The cook lifts a barbecue's wire cooking grate, food and all, by two handles at its front edge. Design the handle; we need 60,000 a year.

Datum: the grate's front frame wire (5 mm thick), on the handle's centreline. Bars of 3 mm wire lie on the frame and run straight back, 9.5 and 28.5 mm to each side of the centreline. A cross wire lies on top of these bars, 42 mm behind the frame wire, and is there to hold the handle's inner end.

Each handle takes 25 N, acting 160 mm behind the frame wire. The gloved hand closes on the handle from about 50 mm in front of it. The inner end is over the fire, the outer end beyond the bowl. Grease, heat and washing up are daily business.

Wire suits a welded wire grate: it can be resistance welded and chromed with the rest. The handle is a flat U, its legs passing over the frame wire and under the cross wire. When the grate is lifted, the legs press down on the one and up against the other, so the welds between them aren't peeled.

Where the hand begins, the bending is 25 x (160 + 50) = 5,250 N mm, shared by two legs. In 5 mm S355 wire that is 213 MPa. 4 mm wire would see about 420 MPa and yield.

The legs are 48 mm apart, as wide as the space between the inner and outer bars allows, with 0.5 mm left to the outer bars. They reach 47 mm behind the frame wire, just past the cross wire. In front the loop extends 85 mm, which gives a glove 80 mm clear. Its corners are bent to 16 mm radius.

The model, in CadQuery:

```python
"""Grate handle, drawn level.

The origin is midway between the legs' centres where they cross the frame wire,
5 mm above the middle of that wire; +y runs back over the fire. On the grate the
handle is tilted by 2.7 degrees, outer end up, so that its legs drop 2 mm from
the frame wire to the cross wire and pass under it.
GRATE_FRONT, HANDLE_ROOT and HANDLE_TIP are counted from the middle of the bowl.
"""

import cadquery as cq

GRATE_FRONT = -175
HANDLE_W = 48
HANDLE_D = 5
HANDLE_R = 16
HANDLE_ROOT = -128
HANDLE_TIP = -260

x = HANDLE_W / 2
root = HANDLE_ROOT - GRATE_FRONT
tip = HANDLE_TIP - GRATE_FRONT

path = (
    cq.Workplane("XY")
    .moveTo(-x, root)
    .lineTo(-x, tip + HANDLE_R)
    .tangentArcPoint((-x + HANDLE_R, tip), relative=False)
    .lineTo(x - HANDLE_R, tip)
    .tangentArcPoint((x, tip + HANDLE_R), relative=False)
    .lineTo(x, root)
)

result = cq.Workplane("XZ", origin=(-x, root, 0)).circle(HANDLE_D / 2).sweep(path)
```
